Belt tension on a robot's long axis is set by drawing an idler fork outward with two M3 screws, and these need a fixed abutment. From the idler's axis and the face of the plate that carries it, the fork ends 6 mm outward and its idler's flanges 8 mm, and it needs more than 2 mm to move; its threads lie 6.5 mm above the plate and 8.5 mm either side of the belt's middle line. The plate has M3 threads on that line, 14.5 and 21.5 mm outward; its edge runs 12 mm to one side of the line, and the housing wall stands 35 mm outward, but is off while the belt is tensioned. The two strands pull with 80 N together. One per robot, 200 a year, in a dry housing.

Eighty newtons at 6.5 mm above the plate try to tip the block with 0.52 N m. I give it a foot 14 mm long and put both fixing screws in line with the pull. About its inner edge the outer screw then holds some 45 N, which is little for an M3.

The block is milled from 6061: 14 x 23 x 10.5 mm, with plain faces and four 3.4 mm holes. Two go down to the plate, and two run along the pull for the tension screws, whose heads bear on the outer face.

Its inner face is 11 mm from the idler's axis. That leaves 5 mm to the fork and some 3 mm to the idler's flanges, where they need a little over 2 mm. A width of 23 mm keeps 1.3 mm of wall outside the tension holes and stays within the plate's edge.

The part in FreeCAD (millimetres):

```python
"""X tension block. The tension screws (JACK_SCREWS) bear on it; TENSION_SCREWS fix it to the plate.
Origin on the idler's axis, on the belt's middle line, 13 above the plate; x runs inward, y away from the plate, z along the idler's axis."""

import FreeCAD as App
import Part
from FreeCAD import Vector

CLEAR = {2.5: 2.9, 3: 3.4, 4: 4.5, 5: 5.5, 6: 6.6}
BELT_LIFT = 13
FORK_EAR = 6
JACK_SCREWS, JACK_GAP = [(-6.5, -8.5), (-6.5, 8.5)], 5  # two screws draw each fork back until its belt has 40 N
TENSION_BLOCK, TENSION_SCREWS = (14, 10.5, 23), (-21.5, -14.5)

(length, height, width), front = TENSION_BLOCK, -FORK_EAR - JACK_GAP
block = Part.makeBox(length, height, width, Vector(front - length, -BELT_LIFT, -width / 2))
holes = [Part.makeCylinder(CLEAR[3] / 2, height, Vector(x, -BELT_LIFT, 0), Vector(0, 1, 0)) for x in TENSION_SCREWS]
holes += [Part.makeCylinder(CLEAR[3] / 2, length, Vector(front - length, y, z), Vector(1, 0, 0)) for y, z in JACK_SCREWS]

result = block.cut(holes)
Part.show(result)
```
